The turning half of a robot joint's main bearing is also the reducer's output body. Measure heights forward from its rear face, z = 0.

- Rollers: 38, 6.35 mm in diameter and 6.15 long, crossed at 90 degrees on an 85 mm circle at z = 7.5. The heaviest bears 0.9 kN under 258 Nm of tilting.
- Inner ring: 84.5 mm over its lips, 84 mm in front of them.
- Shaft seal: 84 x 94 x 5, pressed in from the front.
- Output flange behind: centring step 89.99 mm across, 0.8 high. An O-ring, 92 mm inside with a 1.5 cord, seals this joint.
- Host: 110 mm h7 pilot, and twelve M4 bolts through on a 102 mm circle.
- Four M3 x 8 screws come through the 3.3 mm flange on the same circle, midway between bolts.
- The fixed housing may reach back to z = 20.7.

Crossed rollers need two hard flanks at 90 degrees, so I cut one vee groove into an 85.5 mm bore. A round relief of 0.5 radius at its point gives the grinding wheel room, holds grease and keeps the quench from starting a crack.

The steel is 100Cr6: forged, turned, drilled and tapped soft. Only the raceway is induction hardened, so the M3 and M4 threads stay tough; then all seats are ground. Between the relief and the bolt holes 1.76 mm of steel remains.

At 18.7 high the ring stays 2 mm clear of the housing. Its front holds the 94 mm seal seat, 5.3 deep, with a lead-in for the rubber. At the rear, a 90 mm seat 1.1 deep leaves 0.3 beyond the flange's step, so the flat faces meet first. The O-ring groove is 1.15 deep and squeezes the cord by 23%.

The host's bolts come from behind, through its output link and the flange, and screw into the front 8 mm of the ring. With plain holes their M4 cap heads would lie on the ring's front. They are 4 mm high, so they would reach z = 22.7, 2 mm too far, and strike the housing as the ring turns. The walls beside the holes are too thin to sink the heads. At the front the threads also lie 3.5 mm clear of the hardened raceway. I ask the link's designer for 4.5 mm holes, and for bolts that stand 20 to 22 mm out of the link: they then have at least 6 mm of thread and end within the ring.

The part in CadQuery (millimetres):

```python
"""Outer ring. The body: outer raceway, seal seat in front, the flexspline's seat and an O-ring groove behind. z = 0 is the rear face."""

from math import radians, sqrt, tan
import cadquery as cq

BODY_D = 110                    # pilot h7, flange and outer ring alike
OUTER_PCD, OUTER_HOLES = 102, 12
BOLT_HOLE = 4.5                 # ISO 273 medium, for the host's M4 bolts
BOLT_D, BOLT_THREAD = 4, 8      # they come from behind into threads at the front, where their heads would strike the housing
EDGE, LEAD, BREAK = 0.5, 0.3, 0.2  # chamfers: of pilots, of small seats, of other edges
DRILL_POINT = 140
SCREWS = 4
SCREW_D = 3
SCREW_PITCH = 0.5
HEAD_H = 3
SCREW_THREAD, SCREW_DRILLED = 6, 7.5
FLANGE_T = 3.3
PILOT_D = 90
PILOT_H = 0.8
OUTER_H = 18.7
ROLLER_PCD = 85
ROLLER_D = 6.35
RING_GAP = 0.5
OUTER_BORE = ROLLER_PCD + RING_GAP
RACE_Z = 7.5                    # roller plane above the outer ring's rear face
RACE_DEPTH = ROLLER_D / sqrt(2)  # from the pitch circle to the point of each 90 degree groove
RELIEF_R = 0.5                  # grinding relief and grease channel at that point, round so that the quench starts no crack
SEAT_END = 0.3
SEAL_D, SEAL_H, SEAL_SUNK = 94, 5, 0.3  # radial shaft seal 84 x 94 x 5
SEAL_LEAD = 1                   # length of the 27 degree lead-in for its rubber skin
SEAL_CORNER = 0.5               # radius at the foot of its seat, to DIN 3760
REAR_ORING, REAR_CORD, REAR_GROOVE_W, REAR_GROOVE_H = 92, 1.5, 2, 1.15
FLEX_Z = HEAD_H
OUTER_Z = FLEX_Z + FLANGE_T
SEAL_Z = OUTER_Z + OUTER_H - SEAL_SUNK - SEAL_H
OUTER_FIRST = 180 / OUTER_HOLES


def turned(*points):
    """The solid turned about the z axis from a section with these (r, z)."""
    return cq.Workplane("XZ").polyline(points).close().revolve(360, (0, 0, 0), (0, 1, 0))


def blind_thread(d, pitch, depth, drilled):
    """The room of a blind tapped hole, from z = 0 up: chamfer, thread, core hole and drill point."""
    core = (d - pitch) / 2
    return turned((0, 0), (d / 2 + BREAK, 0), (d / 2, BREAK), (d / 2, depth), (core, depth), (core, drilled),
                  (0, drilled + core / tan(radians(DRILL_POINT / 2))))


def bolt_hole(d, clearance, length, thread):
    """The room of a hole from z = 0 to length, with clearance behind the thread and a chamfer at each mouth."""
    return turned((0, 0), (clearance / 2 + BREAK, 0), (clearance / 2, BREAK), (clearance / 2, length - thread), (d / 2, length - thread),
                  (d / 2, length - BREAK), (d / 2 + BREAK, length), (0, length))


rim, bore, seal, seal_floor = BODY_D / 2, OUTER_BORE / 2, SEAL_D / 2, SEAL_Z - OUTER_Z
seat, seat_floor = PILOT_D / 2, PILOT_H + SEAT_END
race_point = ROLLER_PCD / 2 + RACE_DEPTH
relief, lip = race_point - RELIEF_R, race_point - bore

ring = (
    cq.Workplane("XZ")
    .moveTo(bore + BREAK, seat_floor)
    .lineTo(seat, seat_floor)
    .lineTo(seat, LEAD)
    .lineTo(seat + LEAD, 0)
    .lineTo(rim - EDGE, 0)
    .lineTo(rim, EDGE)
    .lineTo(rim, OUTER_H - EDGE)
    .lineTo(rim - EDGE, OUTER_H)
    .lineTo(seal + EDGE, OUTER_H)
    .lineTo(seal, OUTER_H - SEAL_LEAD)
    .lineTo(seal, seal_floor + SEAL_CORNER)
    .tangentArcPoint((seal - SEAL_CORNER, seal_floor), relative=False)
    .lineTo(bore + BREAK, seal_floor)
    .lineTo(bore, seal_floor - BREAK)
    .lineTo(bore, RACE_Z + lip)
    .lineTo(relief, RACE_Z + RELIEF_R)
    .threePointArc((race_point, RACE_Z), (relief, RACE_Z - RELIEF_R))
    .lineTo(bore, RACE_Z - lip)
    .lineTo(bore, seat_floor + BREAK)
    .close()
    .revolve(360, (0, 0, 0), (0, 1, 0))
)

groove = (
    cq.Workplane("XZ")
    .moveTo((REAR_ORING + REAR_CORD) / 2, 0)
    .rect(REAR_GROOVE_W, 2 * REAR_GROOVE_H)
    .revolve(360, (0, 0, 0), (0, 1, 0))
)

bolt = bolt_hole(BOLT_D, BOLT_HOLE, OUTER_H, BOLT_THREAD).val()
bolts = cq.Workplane("XY").polarArray(OUTER_PCD / 2, OUTER_FIRST, 360, OUTER_HOLES).eachpoint(lambda loc: bolt.moved(loc))

screw = blind_thread(SCREW_D, SCREW_PITCH, SCREW_THREAD, SCREW_DRILLED).val()
screws = cq.Workplane("XY").polarArray(OUTER_PCD / 2, 0, 360, SCREWS).eachpoint(lambda loc: screw.moved(loc))

result = ring.cut(groove).cut(bolts).cut(screws)
```
